At the top of a drone's mast sits a round plastic puck with GPS and compass. Design the piece between rod and puck. Datum: rod axis, z = 0 on the face that the puck's tape sticks to, +y forward.

- Rod: carbon, 3.96 mm in diameter, bonded from below, upper end at z = -3 mm.
- Tape: 21 mm disc, 1 mm thick.
- The puck's underside has a collar of 22.2 mm bore that reaches down to z = -1 mm.
- The puck has a 2.6 mm hole at y = 8.3 mm for a 2.5 x 6 mm dowel, which must end below a circuit board at z = 4.4 mm.
- The puck's leads drop 17.5 mm to the left of the axis and must stay free.
- Puck mass about 20 g; heading must hold under vibration.
- Non-magnetic, apart from the dowel.
- Quantity: 1,000 a year.

Tape needs area, so the top is a flange 22 mm across. It carries the whole 21 mm disc and enters the puck's collar with 0.1 mm of play a side, which centres the puck. The flange is 2 mm thick, and the leads pass outside it.

Tape alone can creep round, so the heading is held by a dowel pressed into a reamed 2.48 mm hole 8.3 mm ahead of the axis. Set level with the flange's underside, the 6 mm dowel ends at z = 4 mm, 0.4 mm under the board.

Below the flange an 8 mm stem holds the rod in a 4 mm socket 7 mm deep, with 0.04 mm for glue and 2 mm of wall. The socket is blind, so the top face stays whole for the tape. A cone joins stem and flange and ends at 7 mm radius, just inside the dowel hole.

Everything but that hole is round, and aluminium is not magnetic, so the head is turned in 6061.

The part in CadQuery (millimetres):

```python
"""Mast head. z = 0 at the stem's lower end; the brief's datum, the face for the tape, is at z = 10 here."""

import cadquery as cq

LEAD_IN = 0.3
ROD_D = 4
HEAD_D, HEAD_T, HEAD_STEM_D, HEAD_H, HEAD_SOCKET = 22, 2, 8, 10, 7
DOWEL = (2.5, 6)
HEAD_DOWEL = (0, 8.3)
DOWEL_TIGHT = DOWEL[0] - 0.02

r, stem, bore, c = HEAD_D / 2, HEAD_STEM_D / 2, ROD_D / 2, LEAD_IN
head = (
    cq.Workplane("XZ")
    .polyline([(bore + c, 0), (stem - 0.5, 0), (stem, 0.5), (stem, HEAD_H - HEAD_T - 3), (stem + 3, HEAD_H - HEAD_T), (r, HEAD_H - HEAD_T), (r, HEAD_H), (0, HEAD_H),
               (0, HEAD_SOCKET), (bore, HEAD_SOCKET), (bore, c)])
    .close()
    .revolve(360, (0, 0, 0), (0, 1, 0))
    .faces(">Z")
    .workplane(origin=(0, 0, HEAD_H))
    .pushPoints([HEAD_DOWEL])
    .hole(DOWEL_TIGHT)
)

result = head
```
